- Joins one drone motor to its pad. A second motor hangs under the same pad on a plate of its own; either must come off without touching the other.
- Datum: the motor's mounting face z = 0, shaft along +z, leads leaving along +x.
- Motor: four M3 threads on a 19 mm circle at 45° to x, 3.5 deep. Its bell is 34.6 across and starts at z = 5.8. The base reaches 80 °C.
- Pad: printed PLA, 8 thick, with a through bore of 27 that has a flat 11.5 from the centre on the +x side. Each plate may use half of the bore's depth, screw heads included.
- Pad threads: three M3 at 20.5 mm radius, at 60°, 180° and 300°. One of them, at 60° or 300°, is in the end of a separate brace that lies in a notch of the pad; the plates above and below splice the two.
- Thrust up to 36 N along the shaft, which is both motors' together and is taken in full on one plate; torque up to 0.3 N m.
- 1,200 a year.

PLA creeps well below 80 °C, so whatever sits between motor and pad has to stay firm when hot and pass on little heat. Aluminium would lead the heat straight into the pad. Phenolic laminate stays firm and insulates, and it routes cleanly in one set-up, with the motor's seat taped down.

The plate is a disc of 15.5 mm radius and 2.5 thick, with three ears out to the pad's threads. There the screw heads stand just outside the bell, so a key reaches them past the motor. That is what lets one motor come off alone.

The four motor screws enter from the pad's side, before the plate is fitted. Their heads lie inside the bore, under a spigot 2 mm thick. Spigot and head together take 3.65 of the 4 mm allowed.

The spigot is 0.2 smaller than the bore all round and has the same flat, so it centres the motor and points its leads the right way. An 8 mm hole in the middle leaves the end of the shaft in the open.

CAD program (CadQuery, mm):

```python
"""Motor plate. Laminate, which neither creeps under the screws nor leads the motor's heat into the pad. The motor stands on z = 0; the spigot centres and clocks the plate."""

from math import acos, cos, degrees, radians, sin, sqrt
import cadquery as cq

FIT = 0.2  # play a side between the spigot and the pad's bore
PAD_BORE = 27
PAD_KEY = 11.5  # a flat in the bore clocks the motor plates
M3_CLEAR = 3.4
MOTOR_PCD = 19
PLATE_T, SPIGOT_T, PLATE_R, BOLT_R, BOLT_EAR, RELIEF_D = 2.5, 2, 15.5, 20.5, 3.6, 8
SPIGOT_R, SPIGOT_KEY, SPIGOT_EDGE = PAD_BORE / 2 - FIT, PAD_KEY - FIT, 0.4
EAR_FLANK = degrees(acos((PLATE_R - BOLT_EAR) / BOLT_R))  # where the straight flanks leave an ear
BOLT_ANGLES = (60, 180, 300)  # from the way the leads leave


def polar(r, angle):
    return r * cos(radians(angle)), r * sin(radians(angle))


MOTOR_HOLES = [polar(MOTOR_PCD / 2, a) for a in (45, 135, 225, 315)]


def spigot_plan(r, flat):
    """A circle with a flat on the side where the motor's leads leave."""
    half = sqrt(r**2 - flat**2)
    return cq.Workplane("XY").moveTo(flat, half).threePointArc((-r, 0), (flat, -half)).close()


def plate_corners():
    """Anticlockwise round the plate: for each ear, where its two flanks leave the disc and meet the ear."""
    ear = lambda angle, side: tuple(a + b for a, b in zip(polar(BOLT_R, angle), polar(BOLT_EAR, angle + side * EAR_FLANK)))
    return [(polar(PLATE_R, angle - EAR_FLANK), ear(angle, -1), ear(angle, 1), polar(PLATE_R, angle + EAR_FLANK)) for angle in BOLT_ANGLES]


ears, under = plate_corners(), -PLATE_T - SPIGOT_T

outline = cq.Workplane("XY").moveTo(*ears[0][0])
for angle, (a, b, c, d), following in zip(BOLT_ANGLES, ears, ears[1:] + ears[:1]):
    outline = (
        outline.lineTo(*b)
        .threePointArc(polar(BOLT_R + BOLT_EAR, angle), c)
        .lineTo(*d)
        .threePointArc(polar(PLATE_R, angle + 60), following[0])
    )

plate = (
    outline.close()
    .extrude(-PLATE_T)
    .union(spigot_plan(SPIGOT_R, SPIGOT_KEY).extrude(under))
    .faces("<Z")
    .edges()
    .chamfer(SPIGOT_EDGE)
    .faces(">Z")
    .workplane(origin=(0, 0, 0))
    .hole(RELIEF_D)
    .pushPoints(MOTOR_HOLES + [polar(BOLT_R, a) for a in BOLT_ANGLES])
    .hole(M3_CLEAR)
)

result = plate
```
